Design the chassis of a small classroom robot; everything else bolts to it. We need 20,000 a year, and the tool may have four side actions.

Datum: middle of the wheel axle, y rearward, z up. The deck's top is at z 17.

- Two gearboxes, 18.8 thick, go in from below. Outer faces at x ±47.2; M3 screws at y 20.5, z ±8.75. Wheel stems 8.6 across reach in to x ±48.2; wheels start at ±52 and are hollow inside a diameter of 52.4.
- Battery 69 × 37 × 19, centred at y 93, underside at z -9.5. Its lid closes at z -11.5, with screws at x ±40, y 96.
- M3 screws from above: x ±32 and ±40 at y -24; x ±32 at y 0 and 96; x ±16 at y 106.
- Elsewhere, pupils' M3 screws on an 8 mm grid through deck and walls, but none over or behind the battery, nor in the side walls beside the gearboxes.
- A plug 15.8 wide passes through the deck at y -12.

A 30 N sideways push acts 78 above the deck.

The base is an open box, deck up, 100 × 148 × 26, moulded in ABS. The grid holes in four walls take one slide each, which uses up the allowance.

The deck is 2 thick, the walls 1.7 to 1.9 with their draft. Two ribs, 5 deep, stiffen the deck ahead of the battery and stand just outside the 21.6 × 12 slot for the plugs.

Upright ribs inside the side walls seat the gearboxes at x ±47.2. The lower motor screws fall only 0.25 above the walls' edge, so an apron drops 4 there and leaves 2.6 below each hole. The shaft holes are 10, which clears the wheel stems by 0.7 all round.

A screw's head stands 2.4 out from a side wall, and the wheels start 2 from it. The motor screws' heads run free in the wheels' hollow, but in grid holes at y -24 and 32 a pupil's screw would rub on rim or tyre, by up to 0.4; only the top ones at y 32 clear the tyre's rounded shoulder. The other 10 holes are therefore left out. The brief wants the grid there too, so it is missed at these 10 places, and the buyer must be asked before the tool is cut whether that will do.

The battery has its own walled compartment in the tail. Four deck screws lie over it, where no nut could be reached, so they get bosses for brass inserts. The front screws have rib channels that hold their nuts.

The model, in CadQuery:

```python
"""Base. An open box, deck up, with the battery's compartment in its tail; the lower edge of its walls lies on z = 0, 9 below the wheel axle,
and its middle on y = 0, 40 behind the axle. Constants that end in _Z count from the ground."""

import math
import cadquery as cq

PITCH = 8  # hole grid of every frame piece
HOLE = 3.3  # clearance for M3
WALL = 2
DRAFT = 1
SEAT_DRAFT = 0.6  # on ribs, and on faces that screw heads bear on
SHUT_DRAFT = 3  # where steel shuts on steel
NUT_H = 2.4
NUT_CHANNEL = (5.7, 2.2, 1.15)  # between the ribs that keep an M3 nut from turning, their height on other pieces (here it is NUT_H) and their thickness
WHEEL_D = 64
AXLE_Z = WHEEL_D / 2
BASE_W = 100
BASE_L = 148
BASE_H = 26
BASE_Y = 40  # middle, behind the axle
BASE_Z = 23  # from the ground to the walls' lower edge; the aprons hang lower
BASE_EDGE_R = 2.5
BASE_CORNER_R = 1
BASE_WALL = 1.6
DECK_Z = BASE_Z + BASE_H
DECK_GRID = (11, 17)
WALL_ROWS = 3
APRON = (4, 36, 10)  # drop, length and middle (behind the axle) of the wall under each motor
RIB = (1.2, 5)  # thickness and height under the deck
RIB_X = 12
SHAFT_HOLE = 10
MOTOR_X = 47.2  # the ribs that the gearbox bears on
MOTOR_SEATS = ((-9, 3), (20.5, 6))  # y and width of those ribs
CABLE_SLOT = (21.6, 12)  # the plugs pass through it
CABLE_SLOT_Y = -1.5 * PITCH
MOTOR_HOLES = (20.5, 17.5)  # behind the shaft, apart
WHEEL_RUB = (23.4, 32.6)  # between these distances from the axle, a screw's head on the side wall would rub on rim or tyre
TAIL_Y = BASE_Y + BASE_L / 2
TAIL_BOLT_Y = TAIL_Y - PITCH
CASTOR_SPAN = 4 * PITCH
POST_Y = (-PITCH, 13 * PITCH)
FOOT_BOLT_X = 4 * PITCH
FOOT_Y = (POST_Y[0], POST_Y[1] - 2 * PITCH)  # first column of each foot
FOOT_PEG_X = 5 * PITCH
BOSS_D = 6.4
PILOT = 2.3  # for 2.9 tapping screws
PILOT_DEPTH = 9.5
INSERT = (4, 4)  # M3 heat-set insert
INSERT_BOSS = (8, 8)
BRACKET_BOLT_Y = -3 * PITCH
PACK = (69, 37, 19)  # two 18650 cells side by side
PACK_PLAY = 0.9
PACK_Y = TAIL_Y - BASE_WALL - PACK_PLAY - PACK[1] / 2
BOX_ROOM = (PACK[0] + 2 * PACK_PLAY, PACK[1] + 2 * PACK_PLAY)
BOX_WALL = 1.3  # at its mouth
DECK_BOSS = 7.5  # from the deck's top to the pack
PACK_Z = DECK_Z - DECK_BOSS - PACK[2]
PAD = (40, 20, 3)  # foam on the lid, squeezed by a third
LID_Z = PACK_Z - PAD[2] * 2 / 3
LID_T = 1.5
LID_SCREW = (FOOT_PEG_X, FOOT_Y[1] + PITCH)
LEAD_NOTCH = (8, 7.5)
SIDES = (1, -1)


def slope(degrees):
    return math.tan(math.radians(degrees))


def grid(count):
    return [(k - (count - 1) / 2) * PITCH for k in range(count)]


def trapezoid(center, start, width, height, draft):
    """Corners of a trapezoid that has its full width at start and narrows over its height, which may be negative."""
    half, inset = width / 2, abs(height) * slope(draft)
    return [
        (center - half, start),
        (center + half, start),
        (center + half - inset, start + height),
        (center - half + inset, start + height),
    ]


def drafted(width, length, height, draft):
    """A block from z = 0 to height, its sides drawn in by the draft, or out if that is negative."""
    inset = 2 * abs(height) * slope(draft)
    return (
        cq.Workplane("XY")
        .rect(width, length)
        .workplane(offset=height)
        .rect(width - inset, length - inset)
        .loft()
        .val()
    )


def copies(shape, points, z):
    """The shape at each of the points, raised to z."""
    return cq.Workplane("XY", origin=(0, 0, z)).pushPoints(points).eachpoint(lambda loc: shape.moved(loc), True)


DECK_INSERTS = [(s * x, y) for x, y in ((FOOT_BOLT_X, FOOT_Y[1] + PITCH), (CASTOR_SPAN / 2, TAIL_BOLT_Y)) for s in SIDES]  # over the battery, where no nut has room


def base_room():
    """The hollow under the deck."""
    outline = cq.Sketch().rect(BASE_W - 2 * BASE_WALL, BASE_L - 2 * BASE_WALL).vertices().fillet(1).reset()
    room = (
        cq.Workplane("XY", origin=(0, 0, -APRON[0] - WALL))
        .placeSketch(outline)
        .extrude(APRON[0] + BASE_H, taper=SEAT_DRAFT)
    )
    for x in (MOTOR_X, -MOTOR_X - WALL):  # upright seats for the gearboxes
        for y, width in MOTOR_SEATS:
            room = room.cut(
                cq.Workplane("YZ", origin=(x, 0, 0))
                .polyline(trapezoid(y - BASE_Y, BASE_H, width, -1.5 * BASE_H, DRAFT))
                .close()
                .extrude(WALL)
            )
    return room


axle_y, axle_z, under, mouth = -BASE_Y, AXLE_Z - BASE_Z, BASE_H - WALL, LID_Z - BASE_Z
drop, length, middle = APRON
rows = [PITCH * (k + 0.5) for k in range(WALL_ROWS)]
box_x, box_y, rear = BOX_ROOM[0] / 2, PACK_Y - BASE_Y - BOX_ROOM[1] / 2, (BASE_L - BASE_WALL) / 2
skirt, channel = LID_T - mouth - 0.5, (BASE_W - BASE_WALL) / 2 - RIB_X
depth = rear - box_y
inserts = [(x, y - BASE_Y) for x, y in DECK_INSERTS]
lid_screws = [(s * LID_SCREW[0], LID_SCREW[1] - BASE_Y) for s in SIDES]

base = (
    cq.Workplane("XY")
    .box(BASE_W, BASE_L, BASE_H, centered=(True, True, False))
    .edges("|Y and >Z")
    .fillet(BASE_EDGE_R)
    .faces("|Y")
    .edges("not <Z")
    .fillet(BASE_CORNER_R)
)

# aprons for the motors' lower screws
base = base.union(
    cq.Workplane("YZ")
    .polyline(trapezoid(axle_y + middle, 0, length + 2 * drop, -drop, 45))
    .close()
    .extrude(BASE_W / 2, both=True)
)
# and behind the battery
base = base.union(
    cq.Workplane("XZ", origin=(0, BASE_L / 2, 0))
    .polyline(trapezoid(0, 0, BOX_ROOM[0] + 2 * (WALL + skirt), -skirt, 45))
    .close()
    .extrude(2 * WALL)
)
base = base.cut(base_room())

# the compartment's walls
outside = drafted(BOX_ROOM[0] + 2 * BOX_WALL, depth + BOX_WALL, under - mouth, -SEAT_DRAFT)
inside = drafted(BOX_ROOM[0], depth + 2 * WALL, under - mouth, SEAT_DRAFT)  # open to the rear wall
base = base.union(
    copies(outside, [(0, rear - (depth + BOX_WALL) / 2)], mouth)
    .cut(copies(inside, [(0, box_y + depth / 2 + WALL)], mouth))
)
# way out for the battery's leads
base = base.cut(
    cq.Workplane("XZ", origin=(0, box_y + WALL / 2, 0))
    .polyline(trapezoid(0, mouth, LEAD_NOTCH[0] + 1, LEAD_NOTCH[1], SHUT_DRAFT))
    .close()
    .extrude(2 * WALL)
)

# bosses for the lid's screws
base = base.union(copies(cq.Solid.makeCone(BOSS_D / 2 - 0.2, BOSS_D / 2 + 0.1, under - mouth), lid_screws, mouth))
# webbed to the compartment
web_x = (box_x + BOX_WALL + LID_SCREW[0] - WALL) / 2
base = base.union(
    copies(
        drafted(WALL, 2 * WALL, under - mouth, -SEAT_DRAFT),
        [(s * web_x, LID_SCREW[1] - BASE_Y) for s in SIDES],
        mouth,
    )
)
# bosses for the inserts
base = base.union(
    copies(
        cq.Solid.makeCone(INSERT_BOSS[0] / 2, INSERT_BOSS[0] / 2 + 0.1, DECK_BOSS - WALL),
        inserts,
        BASE_H - DECK_BOSS,
    )
)

# ribs that the pack bears on
rib_l = depth + BOX_WALL / 2
base = base.union(
    copies(
        drafted(RIB[0], rib_l, -(DECK_BOSS - WALL), SEAT_DRAFT),
        [(s * CASTOR_SPAN / 2, rear - rib_l / 2) for s in SIDES],
        under,
    )
)
# ribs under the deck
rib_l = rear + box_y - BOX_WALL / 2
base = base.union(
    copies(
        drafted(RIB[0], rib_l, -RIB[1], SEAT_DRAFT),
        [(s * RIB_X, rib_l / 2 - rear) for s in SIDES],
        under,
    )
)
# channels for the nuts of the controller's brackets and the front feet
for y in (BRACKET_BOLT_Y, FOOT_Y[0] + PITCH):
    base = base.union(
        cq.Workplane("XY", origin=(0, y - BASE_Y, under))
        .rarray(2 * RIB_X + channel, NUT_CHANNEL[0] + NUT_CHANNEL[2], 2, 2)
        .rect(channel, NUT_CHANNEL[2])
        .extrude(-NUT_H)
    )

# deck, closed over the battery
base = base.cut(
    cq.Workplane("XY", origin=(0, 0, under))
    .pushPoints([(x, y) for x in grid(DECK_GRID[0]) for y in grid(DECK_GRID[1]) if abs(x) > box_x or y < box_y - PITCH / 2])
    .circle(HOLE / 2)
    .extrude(WALL)
)
base = base.cut(
    cq.Workplane("XY", origin=(0, axle_y + CABLE_SLOT_Y, under))
    .rect(*CABLE_SLOT)
    .extrude(WALL)
    .edges("|Z")
    .fillet(1.5)
)

# the inserts' blind holes and the corings of the lid's bosses, all open to the top
for diameter, hole_depth in (INSERT, (HOLE, DECK_BOSS - BASE_WALL)):
    base = base.cut(
        cq.Workplane("XY", origin=(0, 0, BASE_H))
        .pushPoints(inserts)
        .circle(diameter / 2)
        .extrude(-hole_depth)
    )
coring = DECK_Z - WALL - LID_Z - PILOT_DEPTH
base = base.cut(
    copies(cq.Solid.makeCone(HOLE / 2 - coring * slope(SEAT_DRAFT), HOLE / 2, coring), lid_screws, under - coring)
)
base = base.cut(copies(cq.Solid.makeCone(PILOT / 2 + 0.05, PILOT / 2 - 0.05, PILOT_DEPTH), lid_screws, mouth))

# front wall, and the rear wall beside the battery
for y, closed in ((-BASE_L / 2, 0), (BASE_L / 2 - 1.5 * WALL, box_x)):
    base = base.cut(
        cq.Workplane("XZ", origin=(0, y, 0))
        .pushPoints([(x, z) for x in grid(DECK_GRID[0]) for z in rows if abs(x) >= closed])
        .circle(HOLE / 2)
        .extrude(-1.5 * WALL)
    )

# side walls
side_holes = [
    (y, z)
    for y in grid(DECK_GRID[1])
    for z in rows
    if not (-1.5 * PITCH < y - axle_y < 3.5 * PITCH or WHEEL_RUB[0] < math.hypot(y - axle_y, z - axle_z) < WHEEL_RUB[1])
]
side_holes += [(axle_y + MOTOR_HOLES[0], axle_z + s * MOTOR_HOLES[1] / 2) for s in SIDES]
for x in (MOTOR_X - 0.2, -BASE_W / 2):
    base = base.cut(
        cq.Workplane("YZ", origin=(x, 0, 0))
        .pushPoints(side_holes)
        .circle(HOLE / 2)
        .pushPoints([(axle_y, axle_z)])
        .circle(SHAFT_HOLE / 2)
        .extrude(BASE_W / 2 - MOTOR_X + 0.2)
    )

result = base
```
